Holds two battery packs down in the rear of a tracked mower.

- Datum: top of the pack tray, on the middle plane, at the packs' rear faces.
- The packs stand side by side, 300.4 mm wide together and 128 mm long. Their tops are 179 mm up.
- A 6 mm foam cushion lies on them and should be pressed to 4 mm.
- A plug stands on each pack, from 18 to 42 mm ahead of the rear faces. Keep clear of it.
- The battery switch on the left wall and the fuse holder on the right reach in to 165 mm from the middle plane. Their bodies lie from 28 to 64 mm ahead of the rear faces, and 82 to 120 mm up.
- The floor offers an M8 thread 171 mm to each side, 88 mm ahead of the rear faces. The tray ends 184 mm out.
- Load: 130 N upward, the weight of both packs if the machine rolls over.
- Must come off from above to change packs.
- Some damp, constant vibration.
- 200 a year.

One strap over both packs needs only two screws, so changing them is quick. It is a 50 mm wide strip of 2 mm S235, laser-cut, with four bends and zinc plated.

The legs stand 301 mm apart inside, which leaves 0.3 mm a side, so they also keep the packs from shifting sideways. The underside of the top lies 183 mm up. Screwed down, the strap presses the foam by 2 mm and stops there, however hard the screws are tightened.

In a roll-over the top acts as a beam. Taken as simply supported, 130 N × 301 mm / 8 = 4.9 N·m, or 147 MPa, so the 2 mm sheet stays below yield.

The feet turn outward along the tray to its edge, with 9 mm holes over the threads. Centred on those, the strip runs from 63 to 113 mm ahead of the packs' rear faces, 21 mm clear of the plugs. Lifted straight up, the feet would catch the switch and the fuse holder by 1 mm, so the unscrewed strap is slid about 10 mm ahead before it is lifted out.

CAD program (CadQuery, mm):

```python
"""Pack strap, drawn where it stands in the mower: x points forward, y to the left, z up, and the brief's datum lies at (-196, 0, 95)."""

import cadquery as cq

CLEAR = {3: 3.4, 4: 4.5, 5: 5.5, 6: 6.6, 8: 9, 10: 11, 12: 13.5}
TUB_T = 3
TUB_FLOOR = 90
FLOOR_TOP = TUB_FLOOR + TUB_T
PACK_W = 150
PACK_H = 176
PACK_GAP = 0.4
PAD = 3
TRAY_T = 2
STRAP_W = 50
STRAP_X = -108
STRAP_SCREW_Y = 171
TRAY_HALF = 184
FOAM, FOAM_SQUEEZE = 6, 2

STRAP_SCREWS = [(STRAP_X, side * STRAP_SCREW_Y) for side in (-1, 1)]
TRAY_TOP = FLOOR_TOP + TRAY_T
PACK_Z = TRAY_TOP + PAD
PACK_HALF = PACK_W + PACK_GAP / 2
STRAP_Z = PACK_Z + PACK_H + FOAM - FOAM_SQUEEZE

half = PACK_HALF + 0.3
line = [(-TRAY_HALF, TRAY_TOP), (-half, TRAY_TOP), (-half, STRAP_Z), (half, STRAP_Z), (half, TRAY_TOP), (TRAY_HALF, TRAY_TOP)]
outer = [
    (TRAY_HALF, TRAY_TOP + TRAY_T),
    (half + TRAY_T, TRAY_TOP + TRAY_T),
    (half + TRAY_T, STRAP_Z + TRAY_T),
    (-half - TRAY_T, STRAP_Z + TRAY_T),
    (-half - TRAY_T, TRAY_TOP + TRAY_T),
    (-TRAY_HALF, TRAY_TOP + TRAY_T),
]

# bends: inner radius first, then the outer radius one sheet thickness larger
strap = (
    cq.Workplane("YZ")
    .workplane(offset=STRAP_X - STRAP_W / 2)
    .polyline(line + outer)
    .close()
    .extrude(STRAP_W)
    .edges("|X exc (<Z or >Z or <Y or >Y)")
    .fillet(TRAY_T)
    .edges("(|X and (<Z or >Z)) exc (<Y or >Y)")
    .fillet(2 * TRAY_T)
)

screw_holes = (
    cq.Workplane("XY")
    .workplane(offset=TRAY_TOP)
    .pushPoints(STRAP_SCREWS)
    .circle(CLEAR[8] / 2)
    .extrude(TRAY_T)
)

result = strap.cut(screw_holes)
```
